Inside a hydraulic rock drill, a steel chuck turns the shank adapter while a piston hammers on the shank's end. This part passes the rotation from one to the other. The chuck has a hexagonal bore, 59.95 mm across flats, with 49 mm of length free for it. The shank has eight straight-sided splines, 9 mm wide, 42 mm across their roots and 52 mm across their crests, and 58 mm long; at rest they start level with the part's rear end, and the shank can float 12 mm forward. The torque rises to 640 Nm when a rod jams. Only oiled air lubricates it. It must wear before the shank or chuck does, and be replaceable. New rigs need 60 a year.

Wear decides the material: phosphor bronze slides on hardened steel with little oil, and is the piece that gives way.

Outside it is a hexagon 60 mm across flats, pressed into the chuck, so the torque passes without keys. The press is 0.05 mm, and the chuck would shave the bronze from a sharp end, so the rear end, which enters first, has a 1 mm chamfer all round. Inside are eight grooves, 9.2 mm wide and 52.4 mm across, with 42.4 mm between the lands. That leaves 0.2 mm radially and 0.1 mm at each flank for the shank to slide under the blows.

The groove floors and the lands are arcs on those diameters. Straight lines between the same corners would put the floors 51.6 mm apart and the lands 41.8 mm, and a shank turned to 52 and 42 mm wouldn't go in: it would foul by 0.2 mm at each crest and 0.1 mm at each root.

The length is 49 mm. With the shank 12 mm forward, 37 mm of spline still engages. At 640 Nm and a mean radius of 23.5 mm each spline carries 3.4 kN, which is about 19 MPa there.

The thinnest wall, between a groove and a flat, is 3.8 mm, and the chuck supports it from outside; at the chamfered end it falls to 2.8 mm. Both outlines run straight through, so I cut them by wire erosion and then mill the chamfer; at 60 a year a broach wouldn't pay.

The model, in CadQuery:

```python
"""Driver."""

from math import cos, radians, sin, sqrt
import cadquery as cq

SPLINES = (8, 42, 52, 9)
CHUCK_HEX = 60


def splines(play=0):
    """The corners of the shank adapter's straight-sided splines."""
    count, root, crest, width = SPLINES
    half, corners = (width + play) / 2, []
    for k in range(count):
        a = radians(360 * k / count)
        for d, s in ((root, -1), (crest, -1), (crest, 1), (root, 1)):
            reach = sqrt((d + 2 * play) ** 2 / 4 - half**2)
            corners.append((reach * cos(a) - s * half * sin(a), reach * sin(a) + s * half * cos(a)))
    return corners


def spline_bore(play):
    """Straight flanks through the splines' corners; floors and lands are arcs about the axis."""
    points = [cq.Vector(*corner) for corner in splines(play)]
    sketch = cq.Workplane("XY").moveTo(points[0].x, points[0].y)
    for k, (a, b) in enumerate(zip(points, points[1:] + points[:1])):
        if k % 2:
            middle = (a + b).normalized() * a.Length
            sketch = sketch.threePointArc((middle.x, middle.y), (b.x, b.y))
        else:
            sketch = sketch.lineTo(b.x, b.y)
    return sketch.close()


def make_driver():
    return (
        cq.Workplane("XY")
        .polygon(6, 2 * CHUCK_HEX / sqrt(3))
        .extrude(49)
        .faces("<Z")
        .edges()
        .chamfer(1)  # the rear end enters the chuck first
        .cut(spline_bore(0.2).extrude(49))
    )


result = make_driver()
```
